On top of a valve actuator a red rod, 9 mm across, shows whether the valve is open. We want a window over it that keeps splashes out and can be read from the side as well as from above. Measure from the cover's top face: the rod's end stands at +1 mm when shut and +9 mm when open. The cover has an M14 x 1 thread on the axis, 13 mm deep, with the rod running through it. A shelf hangs 47 mm above.

The space inside is vented, so there is no pressure. Outside are acid and ammonia fumes, and now and then someone's elbow. Plan for 600 a year, and make it easy to replace.

Polycarbonate is clear and takes a knock. Ammonia can craze it in time, so it is a cheap part that unscrews by hand. It is turned from clear rod and polished, which gives a readable window without a mould.

The head is 17 mm across and stands 13 mm above the cover, well below the shelf. A 10 mm bore gives the rod 0.5 mm all round and ends 11 mm up, so 2 mm remains above the rod when open and the roof is 2 mm thick. The side wall is 3.5 mm, and the top edge is rounded by 1.5 mm.

Below the head is 8 mm of M14 x 1, with a relief groove 2 mm wide next to the head, so that the head seats flat on the cover and keeps splashes out.

The part in FreeCAD (millimetres):

```python
"""Indicator cap."""

import FreeCAD as App
import Part
from FreeCAD import Vector

EDGE = 0.5
M14 = (14, 1)
CAP_D = 17
CAP_H = 13
CAP_BORE = 10
CAP_TOP = 2
CAP_THREAD_L = 8


def steps(start, *rows):
    """A stepped round, from height start up through rows of (diameter, length)."""
    cylinders = []
    for d, length in rows:
        cylinders.append(Part.makeCylinder(d / 2, length, Vector(0, 0, start)))
        start += length
    return cylinders[0].multiFuse(cylinders[1:]).removeSplitter()


def rims(shape, *places):
    """The circular edges at each (diameter, height)."""
    circles = [e for e in shape.Edges if isinstance(e.Curve, Part.Circle)]
    return [e for e in circles for d, z in places
            if abs(e.Curve.Radius - d / 2) + (e.Curve.Center - Vector(0, 0, z)).Length < 1e-3]


def relief(thread):
    """Diameter and width of the groove that ends a thread."""
    return thread[0] - 1.4 * thread[1], 2 * thread[1]


cap = steps(-CAP_THREAD_L, (M14[0], CAP_THREAD_L - relief(M14)[1]), relief(M14), (CAP_D, CAP_H))
cap = cap.makeFillet(1.5, rims(cap, (CAP_D, CAP_H)))
cap = cap.makeChamfer(EDGE, rims(cap, (M14[0], -CAP_THREAD_L)))
bore = Part.makeCylinder(CAP_BORE / 2, CAP_THREAD_L + CAP_H - CAP_TOP, Vector(0, 0, -CAP_THREAD_L))
cap = cap.cut(bore)

result = cap
Part.show(result)
```
